Two of these arms carry a wagon's pull handle between its front corners, and they must keep the handle's head upright while the frame folds. Each arm turns on two 6 mm pins that run fore and aft, 185.4 mm apart: one in a corner housing with a 16.8 mm slot, one in the head with a 16.5 mm slot. The head's two pins are 54 mm apart and level, and the arms must turn there by equal and opposite amounts through 79°. The same piece has to serve left and right. A 60 N sideways push high on the handle rolls the head with 68 Nm, which the arms must resist. It works outdoors near the ground; 40,000 a year are needed.

Equal and opposite turning calls for gear teeth on the arms themselves. Pins 54 mm apart give a pitch radius of 27 mm. Nine teeth of module 3 cover the swing in either direction, and they sit a quarter pitch off centre so that two identical arms mesh.

The 68 Nm puts 68 / 0.054 = 1,260 N on each head pin. Balancing the arm about its far pin, 212 mm from the mesh, leaves 1,260 × 185 / 212 = 1,100 N on the teeth. With an 11 mm face that is about 107 MPa at the root, too much for a nylon tooth but comfortable for 6061-T6.

That sum needs contact over the whole face and rounded roots. Teeth left as forged, with 1.5° of draft, would open the flanks of two arms by 2 × 5.5 × tan 1.5° = 0.29 mm at the edges of the face and bear only near the parting. Forged 1 mm full and then milled, they would leave only 1.8 mm between them at the roots for the dies' ribs. So the arm is forged with a plain sector, 1 mm over the teeth's tips, which leaves 0.86 mm at the edges of the face to take up the dies' mismatch. The teeth are milled from it, straight across the face, with 1 mm radii at the roots, where sharp corners would start cracks.

Forging forms sector and arm together. The body is 18 mm wide and 16 mm thick, hollowed from both faces to a 3 mm web, and sees about 50 MPa. Body and sector are drafted from a parting along the middle. The two 6.2 mm holes are drilled, and powder coating follows with the holes plugged, as a coat of 0.08 mm a side would leave the 6 mm pins only 0.04 mm of play.

The model, in CadQuery:

```python
"""Tow arm. The head's pin is at the origin and the housing's on +x; z runs along the pins from the parting."""

import math
import cadquery as cq

PIN_HOLE = 6.2  # for the 6 mm pivot rivets
TOW_POST_PIN, TOW_HEAD_PIN = (212, 227), (27, 215)  # out from the wagon's middle and up from the ground, frame open
TOW_PITCH = math.dist(TOW_POST_PIN, TOW_HEAD_PIN)
TOW_W = 18
TOW_T = 16
TOW_MODULE = 3
TOW_FACE = 11
TOW_ROOT = 1  # radius at the teeth's roots


def polar(r, angle):
    return r * math.cos(math.radians(angle)), r * math.sin(math.radians(angle))


def tow_teeth():
    """An involute sector about -x, a quarter pitch off centre, so that two like arms mesh."""
    r = TOW_HEAD_PIN[0]
    pitch, base = 180 * TOW_MODULE / r, r * math.cos(math.radians(20))
    involute = lambda at: math.degrees(math.sqrt((at / base) ** 2 - 1) - math.acos(base / at))
    radii = (r - 1.25 * TOW_MODULE, base, r - 0.7, r, r + 1, r + TOW_MODULE)
    flank = [(at, pitch / 4 - 0.3 + involute(r) - involute(max(at, base))) for at in radii]
    points = []
    for k in range(-4, 5):
        middle = 180 + pitch * (k + 0.25)
        points += [polar(at, middle - a) for at, a in flank] + [polar(at, middle + a) for at, a in reversed(flank)]
    points += [(8, 2 - TOW_W / 2), (8, TOW_W / 2 - 2)]
    return (
        cq.Workplane("XY", origin=(0, 0, -TOW_FACE / 2))
        .polyline(points)
        .close()
        .extrude(TOW_FACE)
        .edges("|Z")
        .filter(lambda e: abs(math.hypot(e.Center().x, e.Center().y) - radii[0]) < 0.01)
        .fillet(TOW_ROOT)
    )


def tow_forging():
    """The body as forged. The plain sector that is forged with it is left off, and drawn below as milled."""
    pocket = (
        cq.Workplane("XY", origin=(TOW_PITCH / 2, 0, -TOW_T / 2))
        .placeSketch(cq.Sketch().rect(TOW_PITCH - 16, TOW_W - 6).vertices().fillet(4))
        .extrude(TOW_T / 2 - 1.5, taper=5)
        .faces(">Z")
        .edges()
        .fillet(2)
    )
    return (
        cq.Workplane("XY", origin=(TOW_PITCH / 2, 0, 0))
        .slot2D(TOW_PITCH + TOW_W, TOW_W)
        .extrude(TOW_T / 2, taper=3)
        .cut(pocket.mirror("XY"))
        .mirror("XY", union=True)
    )


result = (
    tow_forging()
    .union(tow_teeth())  # teeth milled straight; the draft of the sector's plain sides is left off
    .faces(">Z")
    .workplane(origin=(0, 0, 0))
    .pushPoints([(0, 0), (TOW_PITCH, 0)])
    .hole(PIN_HOLE)
)
```
